The rotor of a small two-pole induction motor has 17 round copper bars, 6 mm thick, evenly spaced on a 56.5 mm circle. At each end of the rotor core, one ring must join all the bars electrically and hold them.

The core is 65.3 mm across, and the whole rotor is later pushed into a 66 mm stator bore. A 42 mm shaft passes through the front ring without touching it; use the same ring at both ends. There is 29 mm free behind the core and more in front of it, and the bars will be cut to suit. The ring turns at up to 3,600 rpm, starts under full current and runs hot. The shop cannot die-cast but brazes well by torch. 400 a year.

With 17 bars and two poles, the ring carries 1/(2 sin 10.6°) = 2.7 times the current of one bar. A bar has 28 mm² of copper, so the ring should have about 77 mm². At 7 mm thick and 10.25 mm from bore to rim it has 72 mm², and so runs at nearly the same current density as the bars.

The ring is turned from oxygen-free copper (Cu-OF), chosen for its conductivity and for the torch, and drilled with 17 holes of 6.1 mm. The 0.1 mm of play draws in the silver braze, and each bar runs through the full thickness. The commoner ETP copper conducts no better and is the wrong grade for the torch: it contains oxygen, and hydrogen from the flame turns that to steam, which can crack the copper and leave it brittle. The same flame heats the ends of the bars, so their designer is asked to make them of Cu-OF too, still 6 mm thick.

The outside is 64.5 mm, below the core's 65.3 mm, so the core and not the ring sets the running clearance. The 44 mm bore clears the shaft by 1 mm all round.

The part in CadQuery (millimetres):

```python
"""End ring, of oxygen-free copper (Cu-OF), as it is brazed by torch."""

import cadquery as cq

BARS = 17
BAR_CIRCLE = 56.5
BAR_HOLE = 6.1
END_RING_D, END_RING_BORE, END_RING_T = 64.5, 44, 7

end_ring = (
    cq.Workplane("XY")
    .circle(END_RING_D / 2)
    .circle(END_RING_BORE / 2)
    .extrude(END_RING_T)
    .edges("%CIRCLE")
    .chamfer(0.2)  # broken edges
    .faces(">Z")
    .workplane(origin=(0, 0, 0))
    .polarArray(BAR_CIRCLE / 2, 0, 360, BARS)
    .hole(BAR_HOLE)
)

result = end_ring
```
